- Covers the air openings in the two side covers of a driverless truck. A fan behind one of them cools the power electronics.
- Each cover has a recess 12 mm deep. Its floor is 211 wide and 310 high, with a 186 x 292 opening in the middle.
- Datum: the middle of that floor. The upper front corner of the floor has a radius of 28; the others are nearly sharp, with a fillet of about 2 mm along the foot of the walls.
- The two covers are mirror images of each other.
- The fan's free area is 91 cm², and the panel should not throttle it. Its bore is 115.6 mm across and centred 35 mm forward of the datum; its open face stands 15 mm behind the panel.
- Fingers must not reach the fan. People lean on the covers and brush past.
- Dusty indoor air.
- 800 a year.

The panel is a flat 3 mm sheet of DC01, laser-cut, painted and bonded to the recess floor. Being flat, it can be turned over, so one blank serves both covers although they are mirrored.

It measures 207 x 306, which leaves 2 mm all round for the fillets. It overlaps the opening by 10.5 mm at the sides and 7 mm at top and bottom, as a ledge for the adhesive. The upper front corner has a radius of 26 to follow the recess, and the others have 3.

Fifteen slots, 176 x 5 mm, let the air through. Each opens 8.7 cm², so together they give 131 cm² against the fan's 91. A finger doesn't pass 5 mm.

Not all of that area serves the fan, though. Only about 38 cm² of slot lies straight before its bore. Air from the other slots has to come through the 15 mm gap, on the three sides of the fan that have slots beyond it: ¾ × π × 115.6 × 15 mm, or 41 cm². That makes 79 cm² against 91, so at 15 mm the panel throttles the fan. The designer of the fan's bracket is therefore asked to set the fan 10 mm further in, which widens the way round it to 68 cm² and gives 106 in all. The bracket's screw holes in the deck move with it, and its foot is to be 5 mm shorter, to stay clear of the speaker.

The slots rise at 26° and stand 14.3 mm apart in height, which leaves bars of nearly 8 mm between them. The whole field lies inside the opening, so no slot is blocked by the ledge.

The sheet is 3 mm thick because people lean on the covers. The bars are 171 mm long, and a hand that presses on five of them with 200 N puts 40 N on each. That is 40 × 171 / 8 = 855 N mm on a section of 7.85 × 3² / 6 = 11.8 mm³, or 73 MPa, and DC01 can yield at 140. In a 1.2 mm sheet it would be about 450 MPa, and a bar that is bent in widens the slots beside it, with the fan close behind.

CAD program (OpenSCAD, mm):

```openscad
// Vent panel, drawn about the middle of its thickness, which lies half a thickness out from the datum. The truck's front is at -x, and y points up.

$fn = 96;

VENT_W = 235;
VENT_H = 334;
VENT_DEEP = 12;
VENT_R = 40;
VENT_T = 3;  // people lean on the bars between the slots
LOUVRES = 15;
LOUVRE_PITCH = 14.3;
LOUVRE_L = 176;
LOUVRE_W = 5;
LOUVRE_RISE = 26;
LOUVRE_DROP = 8;

// A rectangle whose upper left corner has the radius r, and the others the radius other.
module one_round_corner(w, h, r, other) {
    hull() {
        for (x = [-1, 1])
            translate([x * (w / 2 - other), -h / 2 + other]) circle(other);
        translate([w / 2 - other, h / 2 - other]) circle(other);
        translate([-w / 2 + r, h / 2 - r]) circle(r);
    }
}

// A slot along x, with its overall length and width.
module slot(length, width) {
    hull()
        for (x = [-1, 1])
            translate([x * (length - width) / 2, 0]) circle(d = width);
}

module vent_panel() {
    linear_extrude(VENT_T, center = true)
        difference() {
            one_round_corner(VENT_W - 2 * VENT_DEEP - 4, VENT_H - 2 * VENT_DEEP - 4, VENT_R - VENT_DEEP - 2, 3);
            for (i = [0 : LOUVRES - 1])
                translate([0, -LOUVRE_DROP / 2 + (i - (LOUVRES - 1) / 2) * LOUVRE_PITCH])
                    rotate(LOUVRE_RISE)
                        slot(LOUVRE_L, LOUVRE_W);
        }
}

vent_panel();
```
